- Joins a robot's arm to its vertical ball block and to the lift belt.
- Datum: the block's front face, its centre line and lower end. Sizes: x to the right, z up.
- Block: 34 wide, 57 high, M4 threads at x ±13, z 15.5 and 41.5.
- Arm: its end face stands 8.5 in front, underside at z 38.5. Four M4 x 12 screws come through its 5 mm wall at x ±19, z 48 and 57.5.
- Belt: x 18 to 27, its back 16.2 behind the datum face. A clamp behind it has M3 threads at x 30.5, z 9.5 and 18.5.
- Cable chain: its bracket lies against the datum plane from behind, M3 nuts at x −21, z 9.5 and 18.5. The cable's 6 mm bush passes forward at x −21, z 31.
- Room: 70 mm wide; strips fitted later narrow the front to 59 mm.
- Loads: 12 Nm tipping forward, 209 N belt pull.
- 200 yearly.

One milled piece of 6061 keeps the block's face, the arm's face and the belt's face true to each other. It is a plate 51 mm wide, 62.5 mm high and 8.5 mm thick, which passes between the strips with 4 mm on each side.

The arm tips about its lower edge, so the upper two screws carry most: 12,000 × 19/(2 × (19² + 9.5²)) = 253 N each. They have 7 mm of thread. The block's screws sit in counterbores, 1 mm below the front, so the arm closes flat over them.

A lug reaches back to the belt. Its neck is 8 mm wide and 18 mm high, and the belt pulls 16.8 mm behind the plate: 209 × 16.8/(8 × 18²/6) = 8 MPa. Behind the plate the lug widens to x 34. That puts the clamp's screw heads beside the plate's edge, where a key reaches them from the front before the strips go on. Holes for the chain's screws and the cable bush complete it.

The model, in build123d:

```python
"""Carriage. x and z count from the datum; y points back, and the block's front face lies at y 77.5."""

from collections import namedtuple
from math import cos, degrees, radians, sin
from build123d import *

BASE_TURN = -40
SEAT_Z = 17.5
GEAR_Z = 20
MODULE, GEAR_TEETH, PINION_TEETH = 1.5, 168, 18
LASH = degrees(0.1 / (PINION_TEETH / 2))
DECK_Z = 30.5
PLINTH = 44
NEST_FLOOR = 50
GROOVE_TURN = 124
SPINE_BACK = 150
SPINE_TOP = 772
SPINE_X = 40
BAY_X = 35
BAY_BACK = 126
STRIP_X = 41.5
BAND_Z = 776
STRIP_L = BAND_Z - PLINTH - 0.5
STRIP_Z = PLINTH + STRIP_L / 2
LIGHT_Z = BAND_Z + 1
RAIL_Y = 101.5
RAIL_Z = 77
BLOCK_Y = 77.5
BLOCK_L = 57
RAISED = 342.5
BLOCK_Z = RAIL_Z + RAISED
BELT_Y = 106
DRIVE_Z = 65
IDLER_Z = 752
LIFT_PULLEY = 22.2
LIFT_BELT = 1.2
BELT_FACE = BELT_Y - LIFT_PULLEY / 2 - LIFT_BELT
CLAMP_Y = BLOCK_Y + 2
STOP_Y = 88
STOP_Z = RAIL_Z - 8
CHAIN_X = -24.5
CHAIN_R = 18
CHAIN_H = 10
CHAIN_PITCH = 16
CHAIN_Y, CHAIN_Z = BAY_BACK - 2 * CHAIN_R - CHAIN_H, BLOCK_Z - CHAIN_PITCH
LINK, ELBOW_TURN, WRIST_TURN, ARM_Z, FORE_Z = 217, 25, -46, 458, 400
ROOT = 286
ARM_H = 28
ARM_FLOOR = 5
ARM_LID = 2
FORE_H = 27
FORE_FLOOR = 3
LEDGE = 10
PILLAR = 15
ELBOW_CENTRES = 266.4
WRIST_CENTRES = 160.1
WRIST_MOTOR_Y = WRIST_CENTRES - LINK
FORK_HOLES = (34, 41)
GRIP_DROP, GRIP_SEAM, CHASSIS_Z, CHASSIS_TOP, PLATE_Z, PLATE_TOP = 61, 32, 16, 19, 44, 48
KNOBS = [(-31, -42), (31, -42)]
KNOB_H = 2.6
LOBE_TOP = 50
PIVOT_Y = 31
PIVOT_Z = PLATE_Z + 1.5
KNOB_RISE = (0.3, 0)
RACK_Y = -63
RACK_Z = 3
RACK_H = 5
RACK_END = 52.5
SLIDE_Y = 14.5
SLIDE_X = -4.5
FINGER_T = 5
SPRING_X = (-36.5, 23.5)
SPRING_Y = 29.5
POST_T = 6
ROD_L = 2 * (POST_T - SPRING_X[0])
UP, DOWN, AHEAD, BEHIND, LEFT, RIGHT = Rot(0, 0, 0), Rot(180, 0, 0), Rot(90, 0, 0), Rot(-90, 0, 0), Rot(0, -90, 0), Rot(0, 90, 0)
BASE, TOWER, LIFT = Rot(Z=BASE_TURN), Pos(0, 0, 0), Pos(0, 0, BLOCK_Z)
ARM, FORE = Pos(0, -LINK, ARM_Z), Pos(0, -LINK, FORE_Z) * Rot(Z=ELBOW_TURN)
NOSE = FORE * Pos(0, -LINK)
WRIST = NOSE * Rot(Z=WRIST_TURN)
GRIP = WRIST * Pos(Z=-GRIP_DROP)
JAWS = [GRIP * Pos(0, RACK_Y) * Rot(Z=turn) for turn in (0, 180)]
MESH = BASE_TURN + 73 * 360 / GEAR_TEETH
BASE_DRIVE = Rot(Z=MESH) * Pos(MODULE * (GEAR_TEETH + PINION_TEETH) / 2, 0, PLINTH) * Rot(Z=-MESH) * DOWN
BASE_ROTOR = BASE_DRIVE * Rot(Z=-MESH - 180 / PINION_TEETH - LASH / 2)
LIFT_DRIVE = Pos(SPINE_X, BELT_Y, DRIVE_Z) * LEFT
ELBOW_DRIVE = ARM * Pos(0, ELBOW_CENTRES)
GRIP_DRIVE = JAWS[0] * Pos(Z=CHASSIS_TOP) * DOWN
CONTROLLER = Plane((-SPINE_X - 6, 120, 320), x_dir=(0, -1, 0), z_dir=(-1, 0, 0)).location
CHAIN_FIXED = Pos(CHAIN_X, BAY_BACK, CHAIN_Z) * AHEAD
BUSH = Pos(-21, BLOCK_Y, 31) * AHEAD


def polar(r, angle):
    return r * cos(radians(angle)), r * sin(radians(angle))


def grid(way, xs, ys, zs):
    return [Pos(x, y, z) * way for x in xs for y in ys for z in zs]


def circle(way, d, count, z, start=0, y=0):
    return [Pos(0, y) * Pos(*polar(d / 2, start + 360 * k / count), z) * way for k in range(count)]


CLIPS = [*grid(LEFT * Rot(Z=90), [-SPINE_X], [92], (90, 160)), Pos(-SPINE_X, 120, 180) * LEFT * Rot(Z=90), *grid(RIGHT * Rot(Z=90), [SPINE_X], [120], (270, 390))]
LIGHT_CLIPS = grid(LEFT * Rot(Z=90), [-SPINE_X], [95], (480, 600, 720))
SIDE_CLIP, LID_CLIPS = Pos(32, 247.5, 12) * RIGHT * Rot(Z=90), grid(UP, [0], (170, 76), [ARM_H + ARM_LID])
Screw = namedtuple("Screw", "kind d length frame places")
CAP, BUTTON, SUNK, GRUB = "ISO4762", "ISO7380", "ISO10642", "ISO4026"
PITCH = {2: 0.4, 2.5: 0.45, 3: 0.5, 4: 0.7, 5: 0.8, 6: 1}
CLEAR = {2: 2.4, 2.5: 2.9, 3: 3.4, 4: 4.5, 5: 5.5}
HEAD = {2: 3.8, 2.5: 4.5, 3: 5.5, 4: 7, 5: 8.5, 6: 10}
FLANGE = grid(DOWN, (-16.5, 16.5), (-16.5, 16.5), [-5])
CONTROLLER_HOLES = grid(UP, (-22, 22), (-65, 65), [1.6])
SCREWS = {
    "Bearing screw": Screw(CAP, 5, 20, BASE, circle(UP, 105, 8, SEAT_Z + 9.6, 22.5)),
    "Gear screw": Screw(CAP, 4, 12, BASE, circle(UP, 231, 6, GEAR_Z + 3.6, 15)),
    "Post screw": Screw(CAP, 4, 12, BASE, [Pos(Z=5) * DOWN]),
    "Nest screw": Screw(SUNK, 4, 20, BASE, [Pos(Z=NEST_FLOOR)]),
    "Deck screw": Screw(CAP, 5, 20, TOWER, circle(UP, 65, 8, PLINTH - 5.5, GROOVE_TURN + 22.5)),
    "Spine screw": Screw(CAP, 5, 20, TOWER, grid(DOWN, (-34, 0, 34), [145], [DECK_Z + 5.5]) + [Pos(0, 107.5, DECK_Z + 5.5) * DOWN]),
    "Stop screw": Screw(CAP, 4, 16, TOWER, [Pos(3, STOP_Y, DECK_Z + 5.5) * DOWN]),
    "Bumper screw": Screw(CAP, 6, 16, TOWER, [Pos(-9, STOP_Y, STOP_Z) * LEFT]),
    "Rail screw": Screw(CAP, 3, 14, TOWER, grid(AHEAD, [0], [RAIL_Y - 8], range(RAIL_Z + 17, SPINE_TOP, 60))),
    "Base servo screw": Screw(CAP, 3, 12, TOWER, [BASE_DRIVE * p for p in FLANGE]),
    "Lift servo screw": Screw(CAP, 3, 10, TOWER, [LIFT_DRIVE * p for p in FLANGE]),
    "Idler screw": Screw(CAP, 5, 12, TOWER, [Pos(SPINE_X + 1, BELT_Y, IDLER_Z) * RIGHT]),
    "Controller screw": Screw(CAP, 3, 12, TOWER, [CONTROLLER * p for p in CONTROLLER_HOLES]),
    "Tower clip screw": Screw(BUTTON, 3, 6, TOWER, [p * Pos(Z=1.5) for p in CLIPS + LIGHT_CLIPS]),
    "Head screw": Screw(BUTTON, 4, 12, TOWER, grid(UP, (-34, 0, 34), [145], [BAND_Z]) + [Pos(0, 107.5, BAND_Z)]),
    "Strip screw": Screw(BUTTON, 2.5, 6, TOWER, [Pos(Z=STRIP_Z) * Rot(Y=a) * p for a in (0, 180) for p in grid(RIGHT, [STRIP_X], [82.7], range(-310, 300, 200))]),
    "Chain screw": Screw(SUNK, 3, 8, TOWER, [CHAIN_FIXED * p for p in grid(UP, [0], (9.5, 18.5), [2.5])]),
    "Light screw": Screw(CAP, 3, 6, TOWER, grid(UP, (-55, 28), [108], [LIGHT_Z + 1.6])),
    "Cover screw": Screw(BUTTON, 4, 12, TOWER, grid(BEHIND, (-14, 14), [SPINE_BACK + 3.8], range(95, SPINE_TOP, 210))),
    "Cap screw": Screw(CAP, 3, 10, TOWER, grid(DOWN, (-50, 45), [132], [SPINE_TOP])),
    "Block screw": Screw(CAP, 4, 8, LIFT, grid(AHEAD, (-13, 13), [BLOCK_Y - 3.5], (15.5, 41.5))),
    "Clamp screw": Screw(CAP, 3, 20, LIFT, grid(AHEAD, [30.5], [CLAMP_Y], (9.5, 18.5))),
    "Carriage chain screw": Screw(CAP, 3, 8, LIFT, grid(AHEAD, [CHAIN_X + 3.5], [CHAIN_Y - 8], (9.5, 18.5))),
    "Arm screw": Screw(CAP, 4, 12, ARM, grid(AHEAD, (-19, 19), [ROOT - 5], (9.5, 19))),
    "Elbow collar screw": Screw(BUTTON, 4, 12, ARM, circle(UP, 48, 4, ARM_FLOOR, 45)),
    "Elbow servo screw": Screw(CAP, 3, 10, ARM, circle(UP, 28, 4, ARM_FLOOR, 45, ELBOW_CENTRES)),
    "Elbow fork screw": Screw(BUTTON, 3, 6, ARM, grid(UP, [0], FORK_HOLES, [ARM_H + 1.5])),
    "Arm lid screw": Screw(BUTTON, 3, 8, ARM, grid(UP, (-29, 29), range(52, ROOT, 45), [ARM_H + ARM_LID]) + [p * Pos(Z=1.5) for p in LID_CLIPS]),
    "Arm clip screw": Screw(BUTTON, 3, 6, ARM, [SIDE_CLIP * Pos(Z=1.5)]),
    "Arm cover screw": Screw(CAP, 3, 14, ARM, grid(DOWN, (-20, 20), [225], [-3]) + [Pos(0, 100, -3) * DOWN]),
    "Elbow shaft screw": Screw(CAP, 4, 20, FORE, circle(DOWN, 38, 4, FORE_H - 15.5, 45)),
    "Wrist collar screw": Screw(SUNK, 3, 8, FORE, circle(UP, 33.5, 4, FORE_FLOOR, 45, -LINK)),
    "Wrist servo screw": Screw(CAP, 3, 8, FORE, grid(DOWN, (-19.5, 19.5), [WRIST_MOTOR_Y], [LEDGE - 4])),
    "Wrist fork screw": Screw(BUTTON, 3, 6, FORE, [Pos(0, FORK_HOLES[1] - LINK, PILLAR + 1.5)]),
    "Forearm lid screw": Screw(SUNK, 3, 16, FORE, [Pos(0, FORK_HOLES[0] - LINK, PILLAR + 10.5)]),
    "Forearm board screw": Screw(BUTTON, 3, 6, FORE, grid(UP, [0], (-88, -160), [PILLAR + 1.6])),
    "Forearm cover screw": Screw(CAP, 3, 20, FORE, grid(DOWN, (-20, 20), [-110], [LEDGE - 5])),
    "Wrist plate screw": Screw(SUNK, 3, 8, GRIP, circle(UP, 28, 4, PLATE_TOP, 45)),
    "Pivot screw": Screw(BUTTON, 4, 12, GRIP, [Pos(0, PIVOT_Y, PIVOT_Z + 2.5)]),
    "Pivot post screw": Screw(BUTTON, 4, 8, GRIP, [Pos(0, PIVOT_Y, CHASSIS_Z) * DOWN]),
    "Knob screw": Screw(SUNK, 2.5, 8, GRIP, [Pos(*p, LOBE_TOP + KNOB_H + rise) for p, rise in zip(KNOBS, KNOB_RISE)]),
    "Actuator screw": Screw(CAP, 2, 5, GRIP, [Pos(x, y + dy, CHASSIS_TOP + 2.5) for x, y in KNOBS for dy in (-10.5, 10.5)]),
    "Grip motor screw": Screw(CAP, 2, 5, GRIP, grid(UP, [0], (RACK_Y - 9, RACK_Y + 9), [CHASSIS_TOP + 2])),
    "Camera screw": Screw(CAP, 2, 5, GRIP, grid(UP, (-16, 16), [-83], [CHASSIS_TOP + 2])),
    "Gripper board screw": Screw(CAP, 3, 8, GRIP, [Pos(0, 19, CHASSIS_TOP + 4.6)]),
    "Gripper lid screw": Screw(CAP, 2.5, 16, GRIP, grid(UP, (-17, 17), [-43], [GRIP_SEAM])),
    "Rod post screw": Screw(CAP, 2.5, 10, GRIP, grid(DOWN, ((POST_T - ROD_L) / 2, (ROD_L - POST_T) / 2), [RACK_Y + SPRING_Y - 8], [CHASSIS_Z - 7.5])),
    "Slide screw": Screw(CAP, 2, 5, GRIP, grid(DOWN, range(-30, 31, 15), (RACK_Y - SLIDE_Y, RACK_Y + SLIDE_Y), [CHASSIS_Z - 2.3])),
    "Rack screw": Screw(CAP, 2, 5, JAWS[0], [Rot(Z=a) * p for a in (0, 180) for p in grid(DOWN, (SLIDE_X - 6.5, SLIDE_X + 6.5), (-SLIDE_Y - 6, -SLIDE_Y + 6), [RACK_Z + 2.2])]),
    "Finger screw": Screw(CAP, 2.5, 10, JAWS[0], [Rot(Z=a) * p for a in (0, 180) for p in grid(RIGHT, [RACK_END + FINGER_T], (-7, 7), [RACK_Z + RACK_H / 2])]),
    "Shell screw": Screw(CAP, 3, 10, GRIP, grid(DOWN, (-31, 31), [-19], [CHASSIS_Z - 2.5]) + [Pos(10, 28, CHASSIS_Z - 2.5) * DOWN]),
    "Base pinion screw": Screw(GRUB, 4, 5, BASE_ROTOR, [Pos(8.5, 0, 9.5) * RIGHT]),
    "Lift pulley screw": Screw(GRUB, 4, 5, LIFT_DRIVE, [Pos(8.5, 0, 9) * RIGHT]),
    "Elbow pinion screw": Screw(GRUB, 3, 4, ELBOW_DRIVE, [Pos(6, 0, 6.4) * RIGHT]),
    "Grip pinion screw": Screw(GRUB, 2, 3, GRIP_DRIVE, [Pos(4, 0, 8) * RIGHT]),
}
CUT = Mode.SUBTRACT
ON, UNDER = (Align.CENTER, Align.CENTER, Align.MIN), (Align.CENTER, Align.CENTER, Align.MAX)


def prism(points, z0, z1, mode=Mode.ADD, plane=Plane.XY):
    """An extruded polygon; a third number rounds that corner."""
    with BuildSketch(plane.offset(z0), mode=Mode.PRIVATE) as section:
        outline(points)
    extrude(section.sketch, z1 - z0, dir=plane.z_dir, mode=mode)


def outline(points):
    shape = Polygon(*[p[:2] for p in points], align=None)
    for x, y, r in (p for p in points if len(p) > 2 and p[2]):
        shape = fillet(shape.vertices().sort_by_distance((x, y))[0], r)


def block(x0, x1, y0, y1, z0, z1, mode=Mode.ADD, r=0, plane=Plane.XY):
    prism([(x0, y0, r), (x1, y0, r), (x1, y1, r), (x0, y1, r)], z0, z1, mode, plane)


def disc(d, z0, z1, mode=Mode.ADD, at=((0, 0),)):
    with Locations(*at), Locations((0, 0, z0)):
        Cylinder(d / 2, z1 - z0, align=ON, mode=mode)


def seats(name, frame=None):
    """Where these screws stand, seen from another frame than their own if one is given."""
    screw = SCREWS[name]
    return [frame.inverse() * screw.frame * p for p in screw.places] if frame else screw.places


def clear(*names, sink=0, frame=None):
    """Clearance holes, counterbored over the length sink."""
    for name in names:
        kind, d, length, *_ = SCREWS[name]
        disc(CLEAR[d], -length - 1, 0, CUT, seats(name, frame))
        if kind == SUNK:
            with Locations(*seats(name, frame)):
                Cone(d / 2, 1.12 * d, 0.62 * d, align=UNDER, mode=CUT)
        elif sink:
            disc(HEAD[d] + (1 if d > 2.5 else 0.4), 0, sink, CUT, seats(name, frame))


def blind(d, depth, core, more, places):
    """A tapped or reamed hole over its deeper drilled core."""
    disc(d, -depth, 0, CUT, places)
    disc(core, -depth - more, 0, CUT, places)
    with Locations(*places), Locations(Pos(Z=-depth - more) * DOWN):
        Cone(core / 2, 0, 0.3 * core, align=ON, mode=CUT)


def tap(*names, frame=None, more=0):
    """Threads that go two pitches past the screw's tip, drilled two more."""
    for name in names:
        _, d, length, *_ = SCREWS[name]
        blind(d, length + more + 2 * PITCH[d], d - PITCH[d], 2 * PITCH[d], seats(name, frame))


with BuildPart() as carriage:
    block(-25.5, 25.5, 0, BLOCK_L + 5.5, -BLOCK_Y, LINK - ROOT, r=2, plane=Plane.XZ)
    block(17.5, 25.5, 5, 23, -BELT_FACE, -BLOCK_Y, plane=Plane.XZ)
    block(17.5, BAY_X - 1, 5, 23, -BELT_FACE, -CLAMP_Y, plane=Plane.XZ)
    disc(6, -10, 10, CUT, [BUSH])
    clear("Block screw", "Carriage chain screw", sink=6)
    clear("Clamp screw")
    tap("Arm screw", frame=LIFT, more=1)

result = carriage.part
```
